Gloved hands set a gas regulator with this knob. Heights are in mm from the underside of its metal insert, with the knob at its lowest.
- Insert: 6 high; a 19.05 hexagon between round ends 18 wide and 1 high. It must neither turn nor pull out at 5 N m; about 1.1 N m is normal.
- Above it: a lock nut 16 across flats, and a screw end reaching 13.2.
- Below: a bonnet neck 39 wide up to -25, tapering to 27 at -8; a 57 wide ring nut with its top at -43.1. Touch neither; cover the neck.
- Cap: edge 48.6 wide, seated at 14.7. Two opposite hooks, 7 wide and 1.9 deep, crests at radius 17, catch at 3.6. It must pry off.
- At most 65 wide; -20 to 65 °C.
- 4,000 a year.

At 4,000 a year a mould pays, and PA6 is tough enough for a hard turn. The plastic is moulded round the insert: the hexagon stops it turning, and plastic round the two ends, above and below the hexagon, stops it pulling out.

The grip is a barrel with six flutes, 57.6 at its widest. The mould parts at that line, with 1° of draft each way. A solid barrel would sink and cool slowly, so it is cored from both ends, leaving a 2.4 mm deck round the insert and a 2.4 mm tower below.

The skirt reaches 40.9 down, 2.2 short of the ring nut. Its bore, 40.8 at the edge and drafted, clears the neck by at least 0.6 all round.

Two slots in the deck, 2.5 × 7.4, give the cap's hooks room to bend inward and then catch underneath. The cap's edge sits in a shallow rebate, with a 4 mm wide notch under it for a blade.

The model, in build123d:

```python
"""Knob. Z = 0 is the skirt's edge; the insert's underside, from which the brief measures, lies at Z = 40.9."""

from math import radians, tan
from build123d import *

BREAK = 0.2
PLAY = 0.1
RIM_Z = 39
FOIL = 0.1
PLATE_H = 5
FOIL_Z = RIM_Z + FOIL
RANGE_SPRING = dict(wire=4.8, outer=28, active_coils=3.5, free_length=39.6, fitted_length=39.5)  # 124 N/mm
SPRING_Z = FOIL_Z + PLATE_H
BUTTON_Z = SPRING_Z + RANGE_SPRING["fitted_length"]
BUTTON_H = 5
DIMPLE_D = 7
DIMPLE_DEPTH = 2
DIMPLE_ANGLE = 118
TRAVEL = 6.8  # how far the knob can go down from the place reckoned here, to its lowest
BACK_OFF = 3  # how far it can rise from that place
TIP_FLAT_D = 2
TIP_L = 4
STOP_L = 2.5
SCREW_Z = BUTTON_Z + BUTTON_H - DIMPLE_DEPTH - (DIMPLE_D - TIP_FLAT_D) / 2 / tan(radians(DIMPLE_ANGLE / 2))
BUSH_L = 8
BUSH_HEAD = 3
BUSH_Z = SCREW_Z + TIP_L + STOP_L + BACK_OFF
JAM_H = 5
JAM_Z = BUSH_Z + BUSH_L + BUSH_HEAD + TRAVEL
INSERT_AF, INSERT_H, INSERT_D, INSERT_END = 19.05, 6, 18, 1
INSERT_Z = JAM_Z + JAM_H
KNOB_Z = 76.5
KNOB_H = 60.5
DRAFT = 1
SKIRT_D, SKIRT_H, WAIST_D, WAIST_H, KNOB_D, PARTING_H = 47, 7, 52.2, 26, 57.6, 46
BROW_D, BROW_H, BROW_R, REBATE_D, RIM_H = 56.6, 55.2, 1.5, 49, 57
FLUTES, FLUTE_X, FLUTE_FLAT, FLUTE_R = 6, 26.1, 5.5, 9
PANEL_X, PANEL_R, ARCH_H, ARCH_R, ARCH_ANGLE = 23.1, 25.5, 20, 37, 35  # the arched panel in the skirt
SOCKET_D, SOCKET_H, TOWER_D, KNOB_HUB_D = 40.8, 18, 36.4, 26.5
WELL_D, WELL_H, WELL_FLOOR_D, WELL_FLARE_H, WEB, CORNER_R = 47.6, 22, 44.8, 33, 2.4, 0.6
HUB_H = INSERT_Z - KNOB_Z
DECK_H = HUB_H + INSERT_H
CAP_H = 55.6
HOOKS = 2
HOOK_X = 16.3
HOOK_W = 7
HOOK_SLOT = 2.5
PRY_W, PRY_H = 4, 1  # notch for a blade under the cap's edge, at the rear hook
SLOPE = tan(radians(DRAFT))
BOTTOM = (Align.CENTER, Align.CENTER, Align.MIN)


def turn(*outline, mode=Mode.ADD):
    """Revolves an outline of (diameter, z) about Z."""
    with BuildSketch(Plane.XZ, mode=Mode.PRIVATE) as section:
        Polygon(*[(d / 2, z) for d, z in outline], align=None)
    revolve(section.sketch, Axis.Z, mode=mode)


def rims(piece, *places):
    """The circular edges about Z at these (diameter, z)."""
    circles = piece.edges().filter_by(GeomType.CIRCLE)
    return [e for e in circles for d, z in places if abs(2 * e.radius - d) < 1e-3 and (e.arc_center - Vector(0, 0, z)).length < 1e-3]


def tapered(d, length):
    """A moulded diameter, that much further along its draft."""
    return d - 2 * length * SLOPE


def hexagon(across_flats, height):
    with BuildSketch(mode=Mode.PRIVATE) as section:
        RegularPolygon(across_flats / 2, 6, major_radius=False)
    return Solid.extrude(section.face(), (0, 0, height))


def insert_outside():
    """A hexagon between two round ends, so that the plastic holds it against turning and pulling."""
    middle = Pos(0, 0, INSERT_END) * hexagon(INSERT_AF, INSERT_H - 2 * INSERT_END)
    return Solid.make_cylinder(INSERT_D / 2, INSERT_H).fuse(middle)


def knob_outside():
    """The fluted barrel, parted at its widest line."""
    flare = tan(radians(ARCH_ANGLE))
    with BuildPart(mode=Mode.PRIVATE) as arch:  # what the arched panel leaves of the skirt
        with Locations((PANEL_X - PANEL_R, 0, 0)):
            Cone(PANEL_R, PANEL_R + PARTING_H * SLOPE, PARTING_H, align=BOTTOM)
        with Locations((PANEL_X + ARCH_H * SLOPE - ARCH_R, 0, 0)):
            Cone(ARCH_R - ARCH_H * flare, ARCH_R + (KNOB_H - ARCH_H) * flare, KNOB_H, align=BOTTOM, rotation=(0, 0, 180))
    with BuildPart(mode=Mode.PRIVATE) as barrel:
        with BuildSketch(Plane.XZ) as outline:
            with BuildLine():
                skirt = Line((SKIRT_D / 2, 0), (SKIRT_D / 2 + SKIRT_H * SLOPE, SKIRT_H))
                waist = TangentArc(skirt @ 1, (WAIST_D / 2, WAIST_H), tangent=skirt % 1)
                belly = TangentArc(waist @ 1, (KNOB_D / 2, PARTING_H), tangent=waist % 1)
                Polyline(belly @ 1, (BROW_D / 2, BROW_H), (REBATE_D / 2, RIM_H), (0, RIM_H), (0, 0), skirt @ 0)
            make_face()
            fillet(outline.vertices().filter_by_position(Axis.Y, BROW_H - 0.1, BROW_H + 0.1), BROW_R)
        revolve(axis=Axis.Z)
        add(arch.part, mode=Mode.INTERSECT)
        with BuildSketch(Plane.XY.offset(PARTING_H)) as flutes:
            with PolarLocations(FLUTE_X + FLUTE_R, FLUTES):
                SlotCenterToCenter(FLUTE_FLAT, 2 * FLUTE_R, rotation=90)
        for way in (1, -1):
            extrude(flutes.sketch, amount=PARTING_H, dir=(0, 0, way), taper=-DRAFT, mode=Mode.SUBTRACT)
    return barrel.part


def knob_well():
    """The room under the cap, which cores the barrel round the deck, with two slots for the cap's hooks."""
    with BuildPart(mode=Mode.PRIVATE) as well:
        turn((0, DECK_H), (tapered(TOWER_D + 2 * WEB, DECK_H - WELL_H), DECK_H), (TOWER_D + 2 * WEB, WELL_H), (WELL_FLOOR_D, WELL_H), (tapered(WELL_D, CAP_H - WELL_FLARE_H), WELL_FLARE_H),
             (WELL_D, CAP_H), (REBATE_D - PLAY, CAP_H), (REBATE_D, RIM_H), (0, RIM_H))
        fillet(rims(well, (TOWER_D + 2 * WEB, WELL_H), (WELL_FLOOR_D, WELL_H)), CORNER_R)
        with BuildSketch(Plane.XY.offset(DECK_H)):
            with PolarLocations(HOOK_X + PLAY - HOOK_SLOT / 2, HOOKS):
                Rectangle(HOOK_SLOT, HOOK_W + 2 * BREAK)
        extrude(amount=-WEB)
    return well.part


under_deck = DECK_H - WEB
with BuildPart() as knob:
    add(knob_outside())
    turn((0, 0), (SOCKET_D, 0), (tapered(SOCKET_D, SOCKET_H), SOCKET_H), (TOWER_D, WELL_H), (tapered(TOWER_D, under_deck - WELL_H), under_deck),
         (KNOB_HUB_D, under_deck), (tapered(KNOB_HUB_D, under_deck - HUB_H), HUB_H), (0, HUB_H), mode=Mode.SUBTRACT)  # socket over the bonnet
    fillet(rims(knob, (KNOB_HUB_D, under_deck)), CORNER_R)
    add([knob_well(), Pos(0, 0, HUB_H) * insert_outside()], mode=Mode.SUBTRACT)
    with Locations((-REBATE_D / 2, 0, CAP_H - PRY_H)):
        Box(KNOB_D - WELL_D, PRY_W, KNOB_H, align=BOTTOM, mode=Mode.SUBTRACT)

result = knob.part
```
